Two mains-voltage wires, each 2.6 mm over its sleeve, are soldered together on the front of a transformer core, and the joint needs a cover. It runs upright in a channel 7.9 mm wide, between the plastic flanges of the coils on the left and the edge of a steel strap on the right. The earthed core is the channel's floor, and the flanges stand 10.5 mm above it.

One wire enters from the top and the other from the bottom. Joint and bare ends take up to 15 mm of length, with the wires side by side. The cover has to stay put by itself until the transformer is dipped in varnish and baked at 100 °C. Make it for 20,000 transformers a year, one in each.

The cover is a flat tube of 0.5 mm pressboard, rolled and glued, open at both ends for the wires. Pressboard insulates, stands the bake and is bonded to the core by the varnish.

Outside it is 7.5 x 6 mm. That leaves 0.4 mm in the channel, so flanges and strap keep it from moving sideways, and the wires through it keep it from falling out before the dip. It stays below the flanges' edge. Inside it is about 6.0 x 4.5 mm, enough for two 2.6 mm wires side by side. A length of 22 mm covers the 15 mm joint with 3.5 mm over at each end.

The board goes round about one and a half times. The glued lap doubles the front and the side toward the flanges. The side on the earthed core is one whole ply without a seam, so there is no gap between the joint and the steel.

Until the dip, a dab of glue about 3 mm across holds the cover on the core. Without it, nothing would stop the cover from sliding up or down the channel: it is loose between flanges and strap, and the two wires, 5.2 mm together, have 0.8 mm to spare inside. A slide of more than 3.5 mm would bring bare mains wire out over the earthed core. So the cover is fitted with the joint at mid-length and pressed onto the dab. The glue is a polyamide hot-melt, which sets in seconds, before the transformer is moved. Its grade must soften only above 130 °C, so that it stands the 100 °C bake.

The part in OpenSCAD (millimetres):

```openscad
// Link cover.

$fn = 96;

WRAP_GAP = 0.02;
CARD_T = 0.5;
COVER_W = 7.5;
COVER_D = 6;
COVER_H = 22;

function reverse(list) = [for (i = [len(list) - 1 : -1 : 0]) list[i]];

// The outline along one side of a strip that turns clockwise in right angles.
function side(points, radii, offset) =
    let (
        last = len(points) - 1,
        ways = [for (i = [0 : last - 1]) (points[i + 1] - points[i]) / norm(points[i + 1] - points[i])],
        steps = $fn / 4
    )
    [
        points[0] - ways[1] * offset,
        for (i = [0 : len(radii) - 1])
            let (a = ways[i], b = ways[i + 1], r = radii[i], centre = points[i + 1] + (b - a) * r)
            for (j = [0 : steps])
                let (t = 90 * j / steps)
                centre + (a * sin(t) - b * cos(t)) * (r + offset),
        points[last] + ways[last - 2] * offset
    ];

// A strip that stands along Z and follows a line with rounded corners.
module band(points, radii, thick, width) {
    outer = side(points, radii, thick / 2);
    inner = reverse(side(points, radii, -thick / 2));
    linear_extrude(height = width, center = true)
        polygon(concat(outer, inner));
}

// A turn and a half: the side at +Y, on the core, is whole, and the glued lap
// covers the front and the side toward the flanges.
module link_cover() {
    x = (COVER_W - CARD_T) / 2;
    y = (COVER_D - CARD_T) / 2;
    ply = CARD_T + WRAP_GAP;
    r = 3 * CARD_T;
    points = [
        [x - r - ply, ply - y],
        [ply - x, ply - y],
        [ply - x, y],
        [x, y],
        [x, -y],
        [-x, -y],
        [-x, y - r]
    ];
    band(points, [r, r, r, r + ply, r + ply], CARD_T, COVER_H);
}

// A dab of hot-melt in the middle of the side at +Y holds it on the core until the dip
link_cover();
```
